Design the cover over the remote-control receiver on the nose of a robot vacuum. It must pass 940 nm infrared from all round and hide the board.

Take the bumper's flat top as z 0 and the receiver's centre as the origin. A ring stands on that face, 17.6 outside, 15.3 inside and 1.6 high. In it lies a round board, 15 in diameter and 0.8 thick, located by two 1.2 mm pegs, 1.2 high, at x ±5.2 but not held down. The seat around the ring is 20 mm in diameter; stay inside it, and below z 7.

This is the highest point of the robot, so it meets low furniture first: 1.8 kg at 0.21 m/s, or 0.04 J. Dusty rooms, wiped with a damp cloth. 100,000 a year.

The cap has to let infrared through and survive being the first thing to hit a sofa. Dark-tinted polycarbonate does both, and injection moulding gives it a finished surface.

It is a round cup, 19.9 in diameter and 6 high, with a 1.1 mm roof and a 1 mm radius on the top edge, so that it has no sharp corner to catch. Its skirt has a bore of 17.7 that slips over the 17.6 ring and locates it. The bore is 1.7 deep against the ring's 1.6, so the rim sits on the bumper, where it is glued.

Two ribs inside come down to 0.95 above the face. They keep the 0.8 board on its pegs with 0.15 of play, and stand outboard of the pegs. So thin a board can come 0.1 thicker, and with ribs down to 0.85 it would then hold the rim 0.05 off the bumper. Even a 0.7 board, with 0.25 of play, stays on its 1.2 high pegs. The ribs are 0.6 thick at the root, about half the 1.1 roof; at 1.2 they would leave sink marks on the face that everyone sees. Everything opens downward, so a plain two-part mould parted at the rim is enough.

CAD program (build123d, mm):

```python
"""Receiver cap."""

from build123d import *

DRAFT = 0.6
TOP_Z = 64.0
RECEIVER_D = 20.0
RECEIVER_TOP = 70.0
RECEIVER_BOARD_T = 0.8


def rect(x0, x1, y0, y1, r=0):
    with BuildSketch() as sketch:
        with Locations(((x0 + x1) / 2, (y0 + y1) / 2)):
            RectangleRounded(abs(x1 - x0), abs(y1 - y0), r) if r else Rectangle(abs(x1 - x0), abs(y1 - y0))
    return sketch.sketch


def discs(d, spots=((0, 0),)):
    with BuildSketch() as sketch:
        with Locations(*spots):
            Circle(d / 2)
    return sketch.sketch


def united(outlines):
    with BuildSketch() as sketch:
        for outline in outlines:
            add(outline)
    return sketch.sketch


def both(outline):
    return united([outline, outline.mirror(Plane.YZ)])


def prism(outline, start, end, draft=DRAFT, on=Plane.XY, r=0):
    """The outline, drawn at start along the plane's normal, extruded to end and narrowing by draft; r rounds the edges at end."""
    solids = []
    for face in outline.faces():
        solid = Solid.extrude(Pos(0, 0, start) * face, (0, 0, end - start))
        if draft:
            walls = [wall for wall in solid.faces() if wall.bounding_box().size.Z > abs(end - start) / 2]
            solid = solid.draft(walls, Plane((0, 0, start), z_dir=(0, 0, end - start)), draft)
        if r:
            solid = solid.fillet(r, solid.faces().sort_by(Axis.Z)[-1 if end > start else 0].edges())
        solids.append(on * solid)
    return solids


def pad(outline, start, end, draft=DRAFT, on=Plane.XY, r=0):
    add(prism(outline, start, end, draft, on, r))


def pocket(outline, start, end, draft=DRAFT, on=Plane.XY, r=0):
    add(prism(outline, start, end, draft, on, r), mode=Mode.SUBTRACT)


def holes(d, spots, start, end, on=Plane.XY):
    pocket(discs(d, spots), start, end, 0, on)


height = RECEIVER_TOP - TOP_Z
with BuildPart() as cap:
    pad(discs(RECEIVER_D - 0.1), 0, height)
    fillet(cap.edges().group_by(Axis.Z)[-1], 1)
    holes(RECEIVER_D - 2.3, [(0, 0)], -1, 1.7)
    pocket(discs(RECEIVER_D - 2.7), 1, height - 1.1, 1)
    pad(both(rect(6.6, 9, -0.3, 0.3)), height - 0.5, 1.7)  # hold the board down; half as thick as the roof, against sink marks
    pad(both(rect(6.4, 7.5, -0.25, 0.25)), height - 0.5, RECEIVER_BOARD_T + 0.15)  # clears a board that comes 0.1 thicker

result = cap.part
```
